Six hand latches hold the wings and tail of a portable drone, which makes 900 levers a year. With x measured from the joint line and z from the latch's mounting face, the lever turns on 2 mm pins at x −7, z 5.7 in a fixed block 9.6 mm wide, and carries a 4.95 mm cross bar, 19 mm long, at x −17.5, z 5, which a draw screw pulls toward the joint with 150 N along z 5. Shut, the lever must stay down by itself on a foot whose top is at z 1.2; it opens through 70° in a pocket 20.2 mm wide that ends at x −34.

The screw's line runs 0.7 mm below the pivot. Its 150 N therefore turns the lever shut with 105 N·mm and presses the tail onto the foot, without a spring or catch.

The lever is a flat frame, laser-cut from 8 mm 6061-T6, then drilled and reamed across so that the holes in both arms line up. It is 26 mm long and 19 mm wide. A 10 mm slot, open toward the joint, clears the fixed block by 0.2 mm a side and leaves two 4.5 mm arms. A 4.5 mm bar joins them at the tail, as the finger grip, with its outer corners rounded to 3 mm.

The pivot holes are 2.05 mm, free on the pins, and the cross bar turns in 5 mm holes. Each arm presses on its pin with 75 N over 2 × 4.5 = 9 mm², or 8.3 MPa.

Opening the lever by 70° slackens the screw by just under 4 mm.

The part in build123d (millimetres):

```python
"""Latch lever. Lifting its tail slackens the draw screw; shut, the screw's pull presses the tail onto the base."""

from build123d import *

LATCH_PIVOT = (-7, 5.7)
TRUNNION = (-17.5, 5)
TRUNNION_D = 5
LEVER, LEVER_BAR, LATCH_WIDTH, LATCH_FOOT = (-30, -4, 19, 8), 4.5, 9.6, 1.2  # lever: tail, nose, width, thickness
PIN_FREE = 2.05
ADD = Mode.ADD
CUT = Mode.SUBTRACT
HERE = Location()
ALONG_Y = Rot(-90, 0, 0)


def rod(d, z0, z1, mode=ADD, at=HERE, spots=((0, 0),)):
    """A boss or a hole along z at each spot."""
    add([at * Solid.make_cylinder(d / 2, z1 - z0, Plane((x, y, z0))) for x, y in spots], mode=mode)


def spanwise(x, z):
    return Pos(x, 0, z) * ALONG_Y


def window(x0, x1, y0, y1, r=0):
    """An opening in the sketch of a flat piece."""
    face = Pos((x0 + x1) / 2, (y0 + y1) / 2) * Face.make_rect(abs(x1 - x0), abs(y1 - y0))
    add(face.fillet_2d(r, face.vertices()) if r else face, mode=CUT)


tail, nose, width, thick = LEVER
with BuildPart() as lever:
    with BuildSketch(Plane.XY.offset(LATCH_FOOT)):
        with Locations(((tail + nose) / 2, 0)):
            Rectangle(nose - tail, width)
        fillet(vertices().group_by(Axis.X)[0], 3)
        window(tail + LEVER_BAR, 0, -LATCH_WIDTH / 2 - 0.2, LATCH_WIDTH / 2 + 0.2)
    extrude(amount=thick)
    rod(PIN_FREE, -10, 10, CUT, spanwise(*LATCH_PIVOT))
    rod(TRUNNION_D, -10, 10, CUT, spanwise(*TRUNNION))

result = lever.part
```
